Two of these, fore and aft, hang from a head and let a ship model rise and sink. The datum is the upper pivot; the lower one is 95 mm away. At the upper pivot, the head's cheeks are 80 mm apart inside and carry 8 mm stub pins for two 19 × 6 mm ball bearings. At the lower, this part goes round another link, 56 mm wide, and holds its two stub pins, 11 mm in the shank. It swings from 13 to 48 degrees below level. A gear sector, 12 mm thick, sits inside one arm on two 4 mm dowels, 14 and 29.5 mm from the pivot, with an M4 screw between. Their line is at 151 degrees to the link. Two pads in the head, one for each arm, stop that end at the lowest position. Fore and aft need the sector on opposite arms. The roll moment is 11 N m in tests and 33 N m at worst, and heel must stay small. Wet daily. Ten a year.

Roll pushes one arm up and the other down, so what joins the arms matters most. With arm centres 68 mm apart, 33 N m gives 490 N on each, and over 95 mm that twists the joining bar with 46 N m at most. A round bar of 16 mm at the pivot sees 57 MPa. I size it for stiffness, which grows with the fourth power of diameter.

Arms, bar and a second cross bar, 12 × 10 mm, are milled from one block of 6061, so nothing can work loose. The outside is 76 mm and the inside 60, which leaves 2 mm of air to each neighbour.

The bearings sit in blind seats in 24 mm bosses. The far end is an open fork with 11 mm bores, and set screws lock the pins. Each arm has a tail with the sector's holes, so one link serves fore and aft. Hard anodising suits it to the water.

The part in build123d (millimetres):

```python
"""Upper link. It ends in a fork round the lower link."""

import functools
import math
from build123d import *

LINK_POSE = 29
CLEAR = {3: 3.4, 4: 4.5, 5: 5.5, 6: 6.6, 8: 9, 10: 11}
SUNK_HEAD = 9.2  # countersink for ISO 10642 M4
LEAD_IN = 0.3
HEAD_W = 96
ARM_T = 8
PIVOT_GAP = 2
UPPER_W = HEAD_W - 2 * (ARM_T + PIVOT_GAP)
PIN_SHOULDER = 11
PIVOT_BEARING = (19, 6)
SEAT_GRIP = 0.01
SEAT_RELIEF = (15, 0.5)
LINK_L, LINK_BOSS, LINK_W, LINK_BLEND = 95, 12, 18, 10
ROUND_BAR_D, ROUND_BAR_BLEND = 16, 2.5
CROSS_BAR, BAR_T, BAR_BLEND = (34, 46), 10, 4.5
TAIL_L, TAIL_NOSE, TAIL_ANGLE = 29.5, 4.5, 180 - LINK_POSE  # each arm has a tail, which carries a sector or not; both land on pads at the foot of the heave
SECTOR_DOWELS = (14, TAIL_L)
SECTOR_SCREW = sum(SECTOR_DOWELS) / 2
UP = (0, 0, 1)
DOWN = (0, 0, -1)
RIGHT = (1, 0, 0)
BASE = (Align.CENTER, Align.CENTER, Align.MIN)


def polar(radius, angle):
    return radius * math.cos(math.radians(angle)), radius * math.sin(math.radians(angle))


def at(points, z):
    return [(x, y, z) for x, y in points]


def outline(corners):
    """A polygon; a third number rounds that corner."""
    with BuildSketch() as sketch:
        with BuildLine():
            Polyline(*[c[:2] for c in corners], close=True)
        make_face()
        for x, y, radius in (c for c in corners if len(c) > 2):
            fillet(sketch.vertices().sort_by_distance((x, y, 0))[0], radius)
    face = sketch.face()
    return face if face.normal_at().Z > 0 else -face


def boss(points, way, d, length, mode=Mode.ADD):
    with Locations(*[Plane(p, z_dir=way) for p in points]):
        Cylinder(d / 2, length, align=BASE, mode=mode)


def drill(points, way, d, depth):
    boss(points, way, d, depth, Mode.SUBTRACT)


def countersink(points, way, d=CLEAR[4], across=SUNK_HEAD):
    with Locations(*[Plane(p, z_dir=way) for p in points]):
        Cone(across / 2, d / 2, (across - d) / 2, align=BASE, mode=Mode.SUBTRACT)


def ream(points, way, d, depth, mouths=2):
    """A bore that fits, with a lead-in at one mouth or both."""
    drill(points, way, d, depth)
    for side, along in ((1, 0), (-1, depth))[:mouths]:
        countersink([Vector(p) + Vector(way) * along for p in points], Vector(way) * side, d, d + 2 * LEAD_IN)


def both(size):
    return -size / 2, size / 2


def bearing_seats(xs, width, size):
    """A blind seat in each side, with a relief behind the inner ring."""
    for side in (-1, 1):
        mouths = [(x, 0, side * width / 2) for x in xs]
        ream(mouths, (0, 0, -side), size[0] - SEAT_GRIP, size[1], mouths=1)
        drill(mouths, (0, 0, -side), SEAT_RELIEF[0], size[1] + SEAT_RELIEF[1])


@functools.cache
def link_side():
    flank = math.degrees(math.acos((LINK_BOSS - TAIL_NOSE) / TAIL_L))
    nose = Vector(polar(TAIL_L, TAIL_ANGLE))
    tangents = [(Vector(polar(LINK_BOSS, a)), nose + Vector(polar(TAIL_NOSE, a))) for a in (TAIL_ANGLE - flank, TAIL_ANGLE + flank)]
    with BuildSketch() as sketch:
        with Locations((LINK_L / 2, 0)):
            Rectangle(LINK_L, LINK_W)
        with Locations((0, 0), (LINK_L, 0)):
            Circle(LINK_BOSS)
        fillet([v for v in sketch.vertices() if abs(abs(v.Y) - LINK_W / 2) < 0.01], LINK_BLEND)
        add(outline([tuple(p)[:2] for p in (*tangents[0], *tangents[1][::-1])]))
        with Locations(nose):
            Circle(TAIL_NOSE)
    return sketch.face()


def link(width, round_bars):
    """Two arms with a round bar and bearing seats at those pivots. The pivots lie along z, the geared one at the origin."""
    half, r, blend = width / 2 - ARM_T, ROUND_BAR_D / 2, ROUND_BAR_BLEND
    bar = outline([(0, -half - 1), (r + blend + 0.5, -half - 1), (r + blend + 0.5, -half), (r, -half, blend), (r, half, blend), (r + blend + 0.5, half), (r + blend + 0.5, half + 1), (0, half + 1)])
    with BuildPart() as part:
        for z in (-width / 2, half):
            extrude(Pos(0, 0, z) * link_side(), ARM_T, dir=UP)
        for x in round_bars:
            revolve(Pos(x, 0) * (Plane.XZ * bar), Axis((x, 0, 0), UP))
        bearing_seats(round_bars, width, PIVOT_BEARING)
        for side in (-1, 1):
            on_tail = lambda radii: at([polar(radius, TAIL_ANGLE) for radius in radii], side * width / 2)
            ream(on_tail(SECTOR_DOWELS), (0, 0, -side), 4, ARM_T, mouths=1)
            drill(on_tail([SECTOR_SCREW]), (0, 0, -side), CLEAR[4], ARM_T)
            countersink(on_tail([SECTOR_SCREW]), (0, 0, -side))
    return part.part


half, (near, far) = UPPER_W / 2 - ARM_T, CROSS_BAR
side = [(far + 5, -half - 1), (far + 5, -half), (far, -half, BAR_BLEND), (far, half, BAR_BLEND), (far + 5, half), (far + 5, half + 1)]
with BuildPart() as part:
    add(link(UPPER_W, [0]))
    extrude(Plane.XZ * outline(side + [(near + far - x, *rest) for x, *rest in side[::-1]]), BAR_T / 2, both=True)
    ream([(LINK_L, 0, UPPER_W / 2)], DOWN, PIN_SHOULDER, UPPER_W)
    drill([(LINK_L, 0, z) for z in both(UPPER_W - ARM_T)], RIGHT, 4, LINK_BOSS + 1)

result = part.part
```
